This plain wall closes one narrow side of an eight-sided robot tower, between two wider walls that meet it at 135°; the seams on its inner face are 18.5 mm apart. Four M3 studs come through it from inside, 4.7 mm either side of its middle, at 28.5 and 108.5 mm above the paper, and each stands 6 mm beyond its inner face to take a 2.4 mm nut. A lid may rest on its top edge, 115 mm above the paper, and its foot must stay at least 15 mm clear of the paper. It carries up to 3.7 N indoors, it is in plain sight, and 20 are needed a year.

The wall is flat and has only through holes, so it is cut by laser from black acrylic sheet, which needs no further finish.

- **Thickness:** stud and nut leave 6 - 2.4 = 3.6 mm. A 2.5 mm sheet lets the stud end 1.1 mm beyond the nut.
- **Width:** 18 mm, which stops 0.25 mm short of each seam, so that neighbouring walls don't push each other out of place.
- **Height:** 96 mm. The top reaches the lid's underside, and the foot ends 19 mm above the paper, leaving 9.5 mm of sheet below the lower studs' centres.
- **Holes:** 3.4 mm for the M3 studs. The play takes up small errors in the brackets, and 2.6 mm of acrylic remains to the side edges.

The load of 3.7 N is trivial for an 18 x 2.5 mm section.

The part in build123d (millimetres):

```python
"""Narrow wall. Its inner face lies on z = 0 and its foot on y = 0, which is 19 mm above the paper."""

from build123d import *

M3_CLEAR = 3.4
SHEET = 2.5
NARROW_SIDE = 18.5
SEAM = 0.25  # each wall ends this far short of the corner
FOOT_Z, WALL_H = 19, 96
RIM_Z = FOOT_Z + WALL_H
NARROW_BOLT = 4.7
TOP_BOLT_DOWN = 6.5
TOP_BOLT_Z = RIM_Z - TOP_BOLT_DOWN
LOW_BOLT_Z = 28.5
SWITCH_Z = 75
SWITCH_HOLE = (8.7, 13.6)
MOTOR_BOSS = 9
WHEEL_R = 25.5
AXLE_Z = WHEEL_R


def both(x, y):
    return [(-x, y), (x, y)]


width = NARROW_SIDE
bolts = both(NARROW_BOLT, TOP_BOLT_Z) + both(NARROW_BOLT, LOW_BOLT_Z)
shaft = False
switch = False

with BuildPart() as part:
    with BuildSketch():
        Rectangle(width - 2 * SEAM, WALL_H, align=(Align.CENTER, Align.MIN))
        with Locations([(x, z - FOOT_Z) for x, z in bolts]):
            Circle(M3_CLEAR / 2, mode=Mode.SUBTRACT)
        if shaft:  # hole for a motor's boss, which this wall does not have
            with Locations((0, AXLE_Z - FOOT_Z)):
                Circle(MOTOR_BOSS / 2 + 0.15, mode=Mode.SUBTRACT)
        if switch:
            with Locations((0, SWITCH_Z - FOOT_Z)):
                RectangleRounded(*SWITCH_HOLE, 0.5, mode=Mode.SUBTRACT)
    extrude(amount=SHEET)

result = part.part
```
